- Needed: 3,000 a year, to shut the rear of a 20 mm air cylinder and carry its end stop. Nothing passes through it.
- Datum: the outer face, which bears on a 21 x 1 snap ring. Inward is positive.
- Body: 21 bore to 1.0, then a 30° cone down to 20. Air enters from 5.1 to 7.1 and must not be covered.
- O-ring: 17.5 x 1.5.
- End stop: foot 15 across and 1.5 deep, with a 15.8 bead in its deepest 0.9. Its pad is 2.6 high and must present its face at 7.2.
- 10 bar inside; blows of 2 kN through the pad. Damp air at 0 to 60 °C.
- Removed with ring pliers for resealing.

The stop position leaves 7.2 − 2.6 = 4.6 mm of length. In that I need a flange, an O-ring groove and the bumper's recess, so the last two overlap and leave 0.9 mm between them. If that web took the whole 2 kN, it would see 2,000 / 47 mm² = 42 MPa.

Nothing slides in this cover, so it needs no hard film. I turn it from free-cutting steel in two chuckings and nickel plate it against the damp. Behind the recess there is still a solid disc 3.1 thick. At 10 bar it sees about 1.24 × 1 MPa × (10 / 3.1)² = 13 MPa.

The 20.9 flange, 1 thick, stops on the body's cone. The groove is 17.6 across and squeezes the 1.5 cord to 1.2 against the 20 bore.

CAD program (build123d, mm):

```python
"""Head cover. Steel plug that shuts the rear of the bore."""

from build123d import *

BORE = 20
MOUTH_D = 21
PILOT_D, FLANGE_D, FLANGE_T = BORE - 0.1, MOUTH_D - 0.1, 1
ORING_GROOVE_D, ORING_GROOVE_W = 17.6, 2
SMALL_CHAMFER = 0.3
HEAD_COVER_L, HEAD_ORING_AT = 4.6, 2.9  # from the outer face
POCKET_D, POCKET_DEPTH = 15, 1.5  # takes the bumper's foot
BEAD_D, BEAD_H = 15.8, 0.9  # snaps into the cover's undercut


def half_section(points):
    """A closed outline of (diameter, z) beside the Z axis, to be revolved."""
    with BuildSketch(Plane.XZ, mode=Mode.PRIVATE) as sketch:
        with BuildLine():
            Polyline(*[(d / 2, z) for d, z in points], close=True)
        make_face()
    return sketch.sketch


def cover_outline(length, oring_at):
    """Flange, pilot, O-ring groove and bumper pocket of a cover, from its outer face at z = 0 inward."""
    c, floor = SMALL_CHAMFER, length - POCKET_DEPTH
    near, far = oring_at - ORING_GROOVE_W / 2, oring_at + ORING_GROOVE_W / 2
    return [(FLANGE_D - 2 * c, 0), (FLANGE_D, c), (FLANGE_D, FLANGE_T), (PILOT_D, FLANGE_T),
            (PILOT_D, near), (ORING_GROOVE_D, near), (ORING_GROOVE_D, far), (PILOT_D, far),
            (PILOT_D, length - c), (PILOT_D - 2 * c, length),
            (POCKET_D + 2 * c, length), (POCKET_D, length - c), (POCKET_D, floor + BEAD_H), (BEAD_D, floor + BEAD_H), (BEAD_D, floor)]


outline = cover_outline(HEAD_COVER_L, HEAD_ORING_AT)
with BuildPart() as cover:
    revolve(half_section([(0, 0), *outline, (0, outline[-1][1])]), Axis.Z)

result = cover.part
```
